- The push button of a latch: a thumb presses it sideways to bend a steel leaf spring, with about 10 N.
- Datum: x inward from the leaf's outer face, y forward from the module's panel, z from the leaf's mid-height; mm.
- Leaf: 0.5 thick, 11.6 high, ends at y 13.5. Two 2 mm holes at y 11, z ±2.8.
- Stop: the travel must end after 11 mm, before the leaf yields, against a round 6 mm handle leg. The leg's centre is at z 5, its near side at x 16.75, and it is straight up to y 15.5.
- Room: no further out than x −1.5, where the next module begins; at least 5 in front of the panel.
- Exhaust air up to 65 °C; flame class V-0.
- 50,000 a year.

PC-ABS V0 is moulded straight over the leaf's end. It flows through the two holes and locks there, so no fastener is needed. The mould parts on the leaf's inner face, with 2° of draft both ways.

The tab is 14 mm high and runs from 8 to 19.5 mm in front of the panel, so 5.5 mm of the leaf is buried. The skin is 1 mm outside the leaf and 2.1 mm inside it. Beyond the leaf's end the outer face is hollowed toward the nose, so that the thumb gets behind it although the next module is close.

A rib, 6 mm long and 2.4 mm high, stands on the inner face at the height of the handle leg's centre. It reaches x 5.7 and so meets the leg after 16.75 − 5.7 = 11 mm.

The part in CadQuery (millimetres):

```python
"""Thumb tab. Moulded over the end of the latch spring.

Here y runs backward from the panel, so all that lies in front of it has a negative y.
HANDLE_Z, LATCH_Z and the rivets' z are heights over the module's underside; the solid's own z starts at the leaf's mid-height.
"""

import cadquery as cq

T, R = 0.8, 0.8  # sheet, inside bend radius
PLAY, RIVET_PLAY = 0.2, 0.1
HANDLE_Z = (5, 35)
LATCH_Z = 30
LATCH_H = 11.6
LATCH_T = 0.5
LATCH_END, LATCH_ROOT, LATCH_TIP = 36.2, 25, -13.5
LATCH_FOOT_Y, LATCH_FOOT_H = 28.5, 14.2  # the leaf is wider round its rivets
LATCH_RIVETS, LATCH_RIVET_D = [(32, LATCH_Z + dz) for dz in (-2.8, 2.8)], 2
TOOTH_Z = (-3.5, 3.5)
TOOTH_Y = (10.6, 17)
TAB_Y, TAB_H, TAB_X = (-8, -19.5), 14, (-1, 2.6)  # x from the strip's outer face
TAB_KEY_Y, TAB_KEY_D = -11, 2  # holes that key the tab to the strip
TAB_RIB_Y, TAB_RIB_X = -15.5, 5.7  # the rib that meets the handle after 11 mm and 9 N


def make_latch_spring():
    """A leaf along the wall, with two slots for the teeth of its catch."""
    side = [
        (LATCH_END, LATCH_FOOT_H / 2),
        (LATCH_FOOT_Y, LATCH_FOOT_H / 2),
        (LATCH_ROOT + 1, LATCH_H / 2),
        (LATCH_TIP, LATCH_H / 2),
    ]
    leaf = (
        cq.Workplane("YZ")
        .polyline(side + [(y, -z) for y, z in reversed(side)])
        .close()
        .extrude(LATCH_T)
        .edges("|X")
        .fillet(1)
    )
    slot_z = (TOOTH_Z[1] - TOOTH_Z[0] - R) / 2
    slots = (
        cq.Workplane("YZ")
        .pushPoints([(sum(TOOTH_Y) / 2, z) for z in (-slot_z, slot_z)])
        .rect(TOOTH_Y[1] - TOOTH_Y[0] + 2 * PLAY, T + R + PLAY)
        .extrude(LATCH_T)
        .edges("|X")
        .fillet(0.4)
    )
    rivet_holes = (
        cq.Workplane("YZ")
        .pushPoints([(y, z - LATCH_Z) for y, z in LATCH_RIVETS])
        .circle((LATCH_RIVET_D + RIVET_PLAY) / 2)
        .extrude(LATCH_T)
    )
    key_holes = (
        cq.Workplane("YZ")
        .pushPoints([(TAB_KEY_Y, z - LATCH_Z) for _, z in LATCH_RIVETS])
        .circle(TAB_KEY_D / 2)
        .extrude(LATCH_T)
    )
    return leaf.cut(slots).cut(rivet_holes).cut(key_holes)


(root, nose), (outer, inner) = TAB_Y, TAB_X
face = cq.Sketch().rect(root - nose, TAB_H).vertices().fillet(1)
middle = (LATCH_T, (root + nose) / 2, 0)
tab = (
    cq.Workplane("YZ", origin=middle)
    .placeSketch(face)
    .extrude(inner - LATCH_T, taper=2)
    .union(
        cq.Workplane("YZ", origin=middle)
        .placeSketch(face)
        .extrude(outer - LATCH_T, taper=2)
    )
)

# the hollow for the thumb
hollow = (
    cq.Workplane("XY")
    .moveTo(outer, LATCH_TIP)
    .sagittaArc((LATCH_T, nose), 0.3)
    .lineTo(outer, nose)
    .close()
    .extrude(TAB_H, both=True)
)

rib = (
    cq.Workplane("YZ", origin=(inner, TAB_RIB_Y, HANDLE_Z[1] - LATCH_Z))
    .slot2D(6, 2.4)
    .extrude(TAB_RIB_X - inner, taper=2)
)

result = tab.cut(hollow).union(rib).cut(make_latch_spring())
```
